A compact ROV keeps its electronics dry at 100 m in salt water (1 MPa) in a tube that also serves as its frame. With y from the forward end face and angles from the top, positive toward port (+x), end caps with 140 mm sealing bores, 8.2 mm long and opening to 141.4 mm at 10 mm, cover the first and last 18 mm of its 228 mm length. They are held by radial M4 screws at y 12.5 (±90°) and 215.5 (±100°, ±145°). Saddles of 74 mm radius take M4 screws at ±112° (y 31), ±108° and ±73° (y 86), and −78° and −102° (y 197), and cradles below take upright ones at x ±11, y 34, 86 and 196; a tray 120.2 mm across slides in from aft, a zinc disc needs an M4 seat on bare metal, and 60 tubes are made a year.

The tube must resist outside pressure and hold 21 threads without one breaking through. I turn it from thick 6061 tube in two chuckings, with the same spigot at both ends.

The bore is 121 mm, which clears the tray and leaves 13.5 mm of wall for the frame's screws. Under the cap screws, which start lower on the spigot, about 2.6 mm of metal remains.

Full thickness everywhere would be needless weight, so three pockets are bored between the screw lands. The thinnest wall is 3 mm, where hoop stress is 1.0 × 74 / 3 = 25 MPa. The lands stiffen it against buckling. The pockets end in 45° ramps, so the tray does not catch.

Each spigot has two grooves, 2.6 mm wide. Their floor lies 1.6 mm under the cap's bore, which squeezes a 2 mm O-ring by 20%. The cap screws sit on the wet side of the rings. The zinc gets a spot face 0.8 mm deep, masked from anodising and paint.

The model, in CadQuery:

```python
"""Hull."""

import math
import cadquery as cq

PITCH = {2: 0.4, 2.5: 0.45, 3: 0.5, 4: 0.7, 5: 0.8, 6: 1, 10: 1}
HULL_R, HULL_BORE_R, HULL_L = 74, 60.5, 228  # 2.5 of metal at least lies under every tapped hole
HULL_POCKETS = [(35, 85, 71), (87, 195, 71), (198, 213, 66)]  # from, to, radius: the wall is thin between the lands that take screws; the tray slides over their 45 degree ramps
SEAL_R, GUIDE_R, SEAL_PLAY = 70, 70.7, 0.1  # bores of the end caps (dome forward, closure aft), and the spigot's play in them
SPIGOT_L, SEAL_L, LEAD_L = 18, 8.2, 1.8
GROOVE_R, GROOVE_W, GROOVES = 68.4, 2.6, (1.4, 5.2)
LOCK_Y, LOCK_THREAD = 12.5, 5.4  # radial screws on the wet side of the rings
DOME_LOCKS, CLOSURE_LOCKS = (90, -90), (100, -100, 145, -145)
FRAME_THREAD = 7.2
ANODE_ANGLE = 147
ANODE_Y = (197, 234)
ANODE_THREAD = 6.2
CLOSURE_R = 76.5
SPOT_D = 20
SPOT_DEPTH = 0.8
BOW_SCREWS = [(112, 31), (108, 86), (73, 86)]
PROBE_SCREWS = [(-78, 197), (-102, 197)]
CRADLE_Y = (34, 86, 196)
CRADLE_SCREW_X = 11
ABOUT_Y = "XY"  # profiles as (radius, y)
ABOUT_Z = "XZ"  # profiles as (radius, z)


def turned(points, plane):
    """A solid of revolution from a profile through points (radius, height)."""
    return cq.Workplane(plane).polyline(points).close().revolve(360, (0, 0), (0, 1))


def mirrored(points, middle):
    """The same run of lines mirrored about b = middle, and walked on from its far end."""
    return [(a, 2 * middle - b) for a, b in reversed(points)]


def radial(angle, y, r):
    """A place on the hull whose z points outward."""
    return cq.Location((0, 0, 0), (0, 1, 0), angle) * cq.Location((0, y, r))


def drilled_depth(d, thread):
    return thread + 1.6 * PITCH[d]


def tapped(d, thread):
    """A blind tapped hole down from z = 0, with its tap drill's run-out and point."""
    core, depth = (d - PITCH[d]) / 2, drilled_depth(d, thread)
    return turned([(0, 1), (d / 2, 1), (d / 2, -thread), (core, -thread), (core, -depth), (0, -depth - 0.6 * core)], ABOUT_Z).val()


SEAL_LAND_R, GUIDE_LAND_R = SEAL_R - SEAL_PLAY, GUIDE_R - SEAL_PLAY
SPIGOT = [(SEAL_LAND_R - 0.4, 0), (SEAL_LAND_R, 0.4), (SEAL_LAND_R, SEAL_L + LEAD_L), (GUIDE_LAND_R, SEAL_L + LEAD_L + 0.4), (GUIDE_LAND_R, SPIGOT_L),
          (HULL_R - 0.5, SPIGOT_L), (HULL_R, SPIGOT_L + 0.5)]
HULL_MOUTH = [(HULL_BORE_R, 0.8), (HULL_BORE_R + 0.8, 0)]
DOME_LOCK_SEATS = [radial(a, LOCK_Y, GUIDE_LAND_R) for a in DOME_LOCKS]
CLOSURE_LOCK_SEATS = [radial(a, HULL_L - LOCK_Y, GUIDE_LAND_R) for a in CLOSURE_LOCKS]
CRADLE_HOLES = [(side * CRADLE_SCREW_X, y) for y in CRADLE_Y for side in (-1, 1)]
HULL_SEATS = [*(radial(side * a, y, HULL_R) for side in (-1, 1) for a, y in BOW_SCREWS), *(radial(a, y, HULL_R) for a, y in PROBE_SCREWS),
              *(cq.Location((x, y, -math.sqrt(HULL_R ** 2 - x ** 2)), (0, 1, 0), 180) for x, y in CRADLE_HOLES)]
ANODE_SEATS = [radial(ANODE_ANGLE, y, r - SPOT_DEPTH) for y, r in zip(ANODE_Y, (HULL_R, CLOSURE_R))]
GROOVE_STARTS = [*GROOVES, *(HULL_L - y - GROOVE_W for y in GROOVES)]


def ring(r, y):
    return [(r[0], y[0]), (r[1], y[0]), (r[1], y[1]), (r[0], y[1])]


def pocket(start, end, r):
    ramp = r - HULL_BORE_R
    return [(HULL_BORE_R, start), (r, start + ramp), (r, end - ramp), (HULL_BORE_R, end)]


def anode_seat(body, place):
    spot = cq.Workplane("XY").circle(SPOT_D / 2).extrude(5).val()
    return body.cut(spot.moved(place)).cut(tapped(4, ANODE_THREAD).moved(place))


hull = turned([*HULL_MOUTH, *SPIGOT, *mirrored([*HULL_MOUTH, *SPIGOT], HULL_L / 2)], ABOUT_Y)
for y in GROOVE_STARTS:
    hull = hull.cut(turned(ring((GROOVE_R, HULL_R), (y, y + GROOVE_W)), ABOUT_Y))
for sizes in HULL_POCKETS:
    hull = hull.cut(turned(pocket(*sizes), ABOUT_Y))

lock_hole = tapped(4, LOCK_THREAD)
for seat in [*DOME_LOCK_SEATS, *CLOSURE_LOCK_SEATS]:
    hull = hull.cut(lock_hole.moved(seat))
frame_hole = tapped(4, FRAME_THREAD)
for seat in HULL_SEATS:
    hull = hull.cut(frame_hole.moved(seat))
hull = anode_seat(hull, ANODE_SEATS[0])

result = hull
```
